Body of a small companion robot. In mm: x left, y rearward, z up, from the floor midway between the drive wheels.

- Stands on a deck at z 47.2. Screws from below: M3 at (±24.5, 21), 2.2 tapping at (±44.5, −118.5). Caster screw heads, 0.8 high: (±14.5, −114 ±11.5).
- Tyres: 66 across, axle z 33, inner faces x ±54.
- Motor tabs, standing up from the deck between body and tyres: inner faces x ±49.7, y −29.2 to −11.8, up to z 53.2.
- From behind: supply tray, 92.4 wide, passing up to z 95.5; main board 70 × 76, underside z 119.9, screws (±31, −10); switch, cutout 13.6 × 8.6; USB board 14 × 28.
- From below: sensor carrier, its flange's top at z 112.4, M3 at (±40, −99); its lens, 8.5 square, at x 0, z 146; buzzer at x 24, z 142.5.
- On top, z 181: two 14 mm neck posts at (±15, −68), M3; panel 92.6 × 89; crescent cover 92.4 × 19.7.
- Lifting load 20 N; 35 °C rooms.
- 5 a year.

Five bodies a year can't pay for a mould, so this is one PLA print with 3 mm walls. Back and bottom stay open because the units enter there.

It prints lying on its back. Shelf and roof then rise as walls, and sparse supports carry the belly's crown, the roof's rear edge and small overhangs such as the switch's plate. They pull out through the openings.

The sides stay flat beside the motor tabs, 0.2 mm clear, and the tyres, 4.5 mm clear, and swell into a 140 mm belly further forward and higher up. A 5 mm shelf divides the room. Its thickness takes 4 mm threaded inserts for the carrier, and 10 mm coves join it to the flat walls. In front only two arms run on, so the camera can stand between them. Wedges under the arms centre the carrier.

The 5 mm roof holds the neck's inserts, with 1 mm recesses that locate the posts. Rails below the top opening let the panel carry the robot when lifted. A 9 mm square window clears the lens, and ten 2 mm holes let the sound out.

The part in build123d (millimetres):

```python
"""Shell."""

import functools
import math
from bisect import bisect
from itertools import accumulate
from build123d import *

SIDES = (1, -1)  # left, right
M3_HEAD_ROOM = 6.4
WAFER_HEAD_H = 0.8
TAP_PILOT, TAP_HOLE, TAP_DEPTH, BOSS_D = 1.7, 2.6, 5.5, 7
INSERT_D = 4
PLAY = 0.2  # each side, round printed pieces
TYRE_R = 33
AXLE_Z = TYRE_R
GEARBOX_H = 22.4
DECK_T = 3
DECK_Z = AXLE_Z + GEARBOX_H / 2
DECK_TOP = DECK_Z + DECK_T
SWIVEL_Y = -114
CASTER_HOLES = (29, 23)
SHELL_HALF, SHELL_BACK, SHELL_TOP, WALL, ROOF_T, TOP_EDGE_R = 49.5, 38, 181, 3, 5, 0.8
BELLY = [  # height, nose, half width, y of the widest place, fullness, y where it leaves the flat side
    (DECK_TOP, -126.5, SHELL_HALF, -114, 3.8, -104),
    (55, -126, 50, -105, 3.3, -90),
    (63, -128.5, 55, -93, 2.7, -62),
    (72, -136, 63, -82, 2.3, -30),
    (82, -145, 69, -75, 2.2, -17),
    (92, -148.5, 70, -72, 2.3, -14),
    (104, -144, 68, -69, 2.4, -15),
    (117, -135, 63, -66, 2.6, -22),
    (130, -126, 58.5, -63, 2.6, -34),
    (143, -118, 55, -63, 2.5, -44),
    (156, -110, 52, -66, 2.3, -52),
    (169, -103.5, 50, -72, 2.1, -56),
    (SHELL_TOP, -100.5, SHELL_HALF, -81, 2.1, -58)]
BAY_HALF = SHELL_HALF - WALL
ROOF_Z = SHELL_TOP - ROOF_T
FLOOR_T, LEDGE_Y = 4, 13
FLOOR_TOP = DECK_TOP + FLOOR_T
SHELF_Z, SHELF_T, COVE_R, COVE_END = 112.4, 5, 10, -10
SHELF_FRONT, SHELF_GAP = -74, 71  # ahead of this edge only two arms run on along the belly
SHELF_SLOT_AT, SHELF_SLOT = (41.5, -28), (26, 8)  # passes the plugs of two cables to the main board, from the supply tray and from the USB board
SHELF_TOP = SHELF_Z + SHELF_T
REAR_SCREW_AT, FRONT_SCREW_AT = (24.5, 21), (44.5, -118.5)
POCKET_D, POCKET_Z, POCKET_H = 4.4, 51.7, 5
FOOT_X = 37
LENS_Z, LENS_WINDOW = 146, 9
SOUND_D, SOUND_HOLES = 2, [(19.7, 142.5), (24, 145.7), (27, 141.3), (29.3, 144.3), (33.7, 139.3)]
PANEL_FRONT = -51
PANEL_T = 3
PANEL_CORNER_R = 6
CRESCENT_Y = -79
CRESCENT_CHORD = -77.5
CRESCENT_AXES = (46.2, 18.2)
CRESCENT_SEAT = 2
LUG_X, LUG_Z, LUG_W, LUG_T, LUG_L = 30, 172, 8, 2, 8
RAIL_W = 2
CRESCENT_LUG_Y = CRESCENT_CHORD - 2.5
POST_X = 15
POST_Y = -68
POST_D = 14
POST_SEAT = 1
BOARD_T = 1.6
MAIN_SIZE, MAIN_Y, MAIN_Z = (70, 76), -44, SHELF_TOP + 2.5
MAIN_HOLES = [(s * 31, 34) for s in SIDES]
GUIDE_L, GUIDE_W, LIP_LAP = 14, 5, 2
CAMERA_Y = -106
ROCKER_AT, ROCKER_CUTOUT, ROCKER_PANEL_T = (-28, 16, 102.5), (13.6, 8.6), 2
CHEEK_PITCH, CHEEK_T, CHEEK_L = 18.4, 2.4, 12
USB_AT, USB_BOARD, USB_HOLES, USB_CHANNEL = (31.5, 9, SHELF_Z - 1.4), (14, 28), 8, (11, 17)
FLANGE_HALF, FLANGE_FRONT, FLANGE_T, FLANGE_BEVEL, FLANGE_SCREW_AT = 44.5, -112, 4, 6, (40, -99)
ON_BASE = (Align.CENTER, Align.CENTER, Align.MIN)
CUT = Mode.SUBTRACT


def block(xs, ys, zs, mode=Mode.ADD):
    """A box between two values on each axis."""
    with Locations(tuple(sum(v) / 2 for v in (xs, ys, zs))):
        Box(*(abs(b - a) for a, b in (xs, ys, zs)), mode=mode)


def rod(start, way, d, length, mode=Mode.ADD):
    """A cylinder from a point, along a direction."""
    with Locations(Plane(start, z_dir=way)):
        Cylinder(d / 2, length, align=ON_BASE, mode=mode)


def about(middle, size):
    return middle - size / 2, middle + size / 2


def both(points):
    """The points and their twins on the other side."""
    return [(s * x, *rest) for x, *rest in points for s in SIDES]


def across(y):
    """The sketch plane (x, z) at this y; it extrudes forward."""
    return Plane.XZ.offset(-y)


Y = Vector(0, 1, 0)
Z = Vector(0, 0, 1)


def belly_section(z, nose, half, widest, fullness, crease, side, back):
    """One level of the shell: flat sides and back, and two mirrored curves that meet at the nose."""
    fine = []
    for k in range(200):
        s, c = math.sin(k * math.pi / 400), math.cos(k * math.pi / 400)
        r = (s ** fullness + c ** fullness) ** (-1 / fullness)
        fine.append(Vector(half * r * s, widest + (nose - widest) * r * c, z))
    fine += [Vector(side + (half - side) * math.cos(k * math.pi / 100), widest + (crease - widest) * k / 50, z) for k in range(51)]
    run = [0, *accumulate((b - a).length for a, b in zip(fine, fine[1:]))]
    spots = [(bisect(run, s := run[-1] * k / 16) - 1, s) for k in range(16)]
    points = [fine[i] + (fine[i + 1] - fine[i]) * ((s - run[i]) / (run[i + 1] - run[i])) for i, s in spots] + fine[-1:]
    left, right = (Edge.make_spline([(s * p.X, p.Y, z) for p in points][::s], parameters=list(range(17))) for s in SIDES)
    corners = [(side, crease, z), (side, back, z), (-side, back, z), (-side, crease, z)]
    return Wire([left, *(Edge.make_line(a, b) for a, b in zip(corners, corners[1:])), right])


@functools.cache
def belly(wall=0):
    """The shell's outer body or, with a wall, the room in it, which runs out at the back, top and bottom."""
    sections = []
    for k, (z, nose, half, widest, fullness, crease) in enumerate(BELLY):
        under, over = BELLY[max(k - 1, 0)], BELLY[min(k + 1, len(BELLY) - 1)]
        front, flank = (wall * math.hypot(1, (over[i] - under[i]) / (over[0] - under[0])) for i in (1, 2))
        past = bool(wall) * ((k == len(BELLY) - 1) - (k == 0))
        sections.append(belly_section(z + past, nose + front, half - flank, widest, fullness, crease, SHELL_HALF - wall, SHELL_BACK + wall))
    faces = Solid.make_loft(sections).faces()
    flat = [min(f.bounding_box().size) < 0.01 for f in faces]
    return Solid(Shell([Face(Wire(f.edges())) if plane else f for f, plane in zip(faces, flat)])).fix()


def crescent_outline(inset):
    with BuildSketch() as outline:
        with Locations((0, CRESCENT_Y)):
            Ellipse(*(a - inset for a in CRESCENT_AXES))
        with Locations((0, CRESCENT_CHORD - inset)):
            Rectangle(2 * SHELL_HALF, 40, align=(Align.CENTER, Align.MIN), mode=CUT)
    return outline.sketch


def facing(point, way):
    """A place whose z axis points that way."""
    return Plane(point, z_dir=way).location


CASTER_SCREWS_AT = [(a * CASTER_HOLES[0] / 2, SWIVEL_Y + b * CASTER_HOLES[1] / 2) for a in SIDES for b in SIDES]
MAIN_PLACE = Pos(0, MAIN_Y, MAIN_Z)
MAIN_SCREWS = [MAIN_PLACE * Pos(x, y, BOARD_T) for x, y in MAIN_HOLES]
USB_SCREWS = [facing(Vector(USB_AT) + (s * USB_HOLES / 2, 0, -BOARD_T), -Z) for s in SIDES]
PANEL_SCREWS = [facing((s * LUG_X, PANEL_FRONT + LUG_T, LUG_Z), Y) for s in SIDES]
CRESCENT_SCREW = facing((0, CRESCENT_LUG_Y + LUG_T, LUG_Z), Y)

wide, ahead, behind = 80, -160, SHELL_BACK + 10  # beyond the skin
rocker_x, rocker_y, rocker_z = ROCKER_AT
with BuildPart() as room:
    add(belly(WALL))
    # roof, open behind the neck, with rails and lugs for the two covers
    with BuildSketch(Plane.XY.offset(ROOF_Z)):
        with Locations((0, PANEL_FRONT + PANEL_CORNER_R)):
            Rectangle(2 * wide, 100, align=(Align.CENTER, Align.MAX))
        with Locations((0, PANEL_FRONT)):
            RectangleRounded(2 * BAY_HALF, 40, PANEL_CORNER_R, align=(Align.CENTER, Align.MIN), mode=CUT)
    extrude(amount=2 * ROOF_T, mode=CUT)
    with BuildSketch(Plane.XY.offset(SHELL_TOP - PANEL_T)):
        for s in SIDES:
            rail = [(BAY_HALF + 1, 22), (BAY_HALF - RAIL_W, 18), (BAY_HALF - RAIL_W, PANEL_FRONT - 1), (BAY_HALF + 1, PANEL_FRONT - 1)]
            Polygon(*[(s * x, y) for x, y in rail][::s], align=None)
    extrude(amount=-WALL, mode=CUT)
    for s in SIDES:
        block(about(s * LUG_X, LUG_W), (PANEL_FRONT - LUG_L, PANEL_FRONT), (LUG_Z - LUG_W / 2, ROOF_Z + 1), CUT)
    block(about(0, 2 * LUG_W), (CRESCENT_LUG_Y, CRESCENT_LUG_Y + LUG_T), (LUG_Z - LUG_W / 2, ROOF_Z + 1), CUT)
    # shelf, coved into the flat walls
    with BuildSketch(Plane.XY.offset(SHELF_Z)):
        with Locations((0, behind)):
            Rectangle(2 * wide, behind - ahead, align=(Align.CENTER, Align.MAX))
        with Locations((0, SHELF_FRONT)):
            RectangleRounded(SHELF_GAP, behind - ahead, 2, align=(Align.CENTER, Align.MAX), mode=CUT)
        with Locations(SHELF_SLOT_AT):
            SlotOverall(*SHELF_SLOT, rotation=90, mode=CUT)
    extrude(amount=SHELF_T, mode=CUT)
    with BuildSketch(across(behind)):
        with Locations((0, SHELF_Z + SHELF_T / 2)):
            Rectangle(2 * SHELL_HALF, SHELF_T + 2 * COVE_R)
            with GridLocations(1, SHELF_T + 4 * COVE_R, 1, 2):
                RectangleRounded(2 * BAY_HALF, 4 * COVE_R, COVE_R, mode=CUT)
    extrude(amount=behind - COVE_END, mode=CUT)
    # ledge, and the two front feet
    block((-wide, wide), (LEDGE_Y, behind), (DECK_Z, FLOOR_TOP), CUT)
    for s in SIDES:
        block((s * FOOT_X, s * wide), (ahead, FRONT_SCREW_AT[1] + BOSS_D), (DECK_Z, POCKET_Z + POCKET_H + 2), CUT)
    # bosses and side guides for the main board
    for x, y in MAIN_HOLES:
        rod((x, MAIN_Y + y, MAIN_Z), -Z, BOSS_D, SHELF_T, CUT)
    guide_top, guide_end, edge = MAIN_Z + BOARD_T + 2.5, SHELF_FRONT + GUIDE_L, MAIN_SIZE[0] / 2
    for s in SIDES:
        with BuildSketch(Plane.YZ.offset(s * (edge - LIP_LAP))):
            Polygon((SHELF_FRONT, SHELF_Z), (guide_end + guide_top - SHELF_Z, SHELF_Z), (guide_end, guide_top), (SHELF_FRONT, guide_top), align=None)
        extrude(amount=s * GUIDE_W, mode=CUT)
    block(about(0, 2 * edge + 3 * PLAY), (SHELF_FRONT - 1, guide_end + GUIDE_L), (MAIN_Z, MAIN_Z + BOARD_T + 1.5 * PLAY))
    # two wedges under the shelf's arms centre and stop the carrier's flange
    with BuildSketch(Plane.XY.offset(SHELF_Z - FLANGE_T)):
        tip_x, tip_y = FLANGE_HALF - FLANGE_BEVEL, FLANGE_FRONT - PLAY
        Polygon((tip_x, ahead), (wide, ahead), (wide, tip_y + wide - tip_x), (tip_x, tip_y), align=None)
        mirror(about=Plane.YZ)
    extrude(amount=FLANGE_T + 1, mode=CUT)
    # the switch's plate, braced by two cheeks
    plate_back, plate_foot = rocker_y - ROCKER_PANEL_T, rocker_z - ROCKER_CUTOUT[1] / 2 - CHEEK_T
    block(about(rocker_x, CHEEK_PITCH + CHEEK_T), (plate_back, rocker_y), (plate_foot, SHELF_TOP), CUT)
    for s in SIDES:
        with BuildSketch(Plane.YZ.offset(rocker_x + s * CHEEK_PITCH / 2)):
            Polygon((plate_back, plate_foot), (plate_back, SHELF_TOP), (plate_back - CHEEK_L, SHELF_TOP), (plate_back - CHEEK_L, SHELF_Z), (plate_back - 3, plate_foot), align=None)
        extrude(amount=CHEEK_T / 2, both=True, mode=CUT)
    # the USB board's pad, and a channel that takes the plug's leverage
    usb_x, usb_y, usb_z = USB_AT
    channel_y, channel_z = (usb_y + USB_CHANNEL[0], usb_y + USB_CHANNEL[1]), usb_z - BOARD_T - 1.5 * PLAY
    block(about(usb_x, USB_BOARD[0]), (usb_y - 3, channel_y[1]), (usb_z, SHELF_TOP), CUT)
    block(about(usb_x, USB_BOARD[0] + 2 * CHEEK_T), channel_y, (channel_z - 2, SHELF_TOP), CUT)
    block(about(usb_x, USB_BOARD[0] + 3 * PLAY), channel_y, (channel_z, usb_z))
    block(about(usb_x, USB_BOARD[0] - 2 * LIP_LAP), channel_y, (channel_z - 3, usb_z))

with BuildPart() as shell:
    add(belly())
    fillet(shell.faces().sort_by(Axis.Z)[-1].edges().sort_by(Axis.Y)[:-1], TOP_EDGE_R)
    add(room.part, mode=CUT)
    # camera window and sound holes
    with BuildSketch(across(CAMERA_Y - 1)):
        with Locations((0, LENS_Z)):
            Rectangle(LENS_WINDOW, LENS_WINDOW)
        with Locations(both(SOUND_HOLES)):
            Circle(SOUND_D / 2)
    extrude(amount=20, mode=CUT)
    # seats in the roof
    extrude(Pos(Z=SHELL_TOP) * crescent_outline(-PLAY), -CRESCENT_SEAT, mode=CUT)
    extrude(Pos(Z=SHELL_TOP) * crescent_outline(CRESCENT_CHORD - CRESCENT_LUG_Y), -ROOF_T, mode=CUT)
    for s in SIDES:
        rod((s * POST_X, POST_Y, SHELL_TOP), -Z, POST_D + 2 * PLAY, POST_SEAT, CUT)
        rod((s * POST_X, POST_Y, SHELL_TOP), -Z, INSERT_D, ROOF_T, CUT)
    # screws to the deck, and room for the heads of the caster's screws
    for x, y in CASTER_SCREWS_AT:
        block(about(x, M3_HEAD_ROOM), about(y, 2 * M3_HEAD_ROOM), (DECK_Z, DECK_TOP + WAFER_HEAD_H + PLAY), CUT)
    for x, y in both([REAR_SCREW_AT]):
        rod((x, y, DECK_TOP), Z, INSERT_D, FLOOR_T, CUT)
    for x, y in both([FRONT_SCREW_AT]):
        rod((x, y, DECK_TOP), Z, TAP_PILOT, POCKET_Z - DECK_TOP, CUT)
        rod((x, y, POCKET_Z), Z, POCKET_D, POCKET_H, CUT)
    # pilot holes, the carrier's inserts and the switch's cutout
    for place in [*MAIN_SCREWS, *USB_SCREWS, *PANEL_SCREWS]:
        rod(place.position, -Plane(place).z_dir, TAP_PILOT, TAP_DEPTH + BOARD_T, CUT)
    for x, y in both([FLANGE_SCREW_AT]):
        rod((x, y, SHELF_Z), Z, INSERT_D, SHELF_T, CUT)
    rod(CRESCENT_SCREW.position, -Y, TAP_HOLE, LUG_T, CUT)
    block(about(rocker_x, ROCKER_CUTOUT[0]), about(rocker_y, 3 * ROCKER_PANEL_T), about(rocker_z, ROCKER_CUTOUT[1]), CUT)

result = shell.part
```
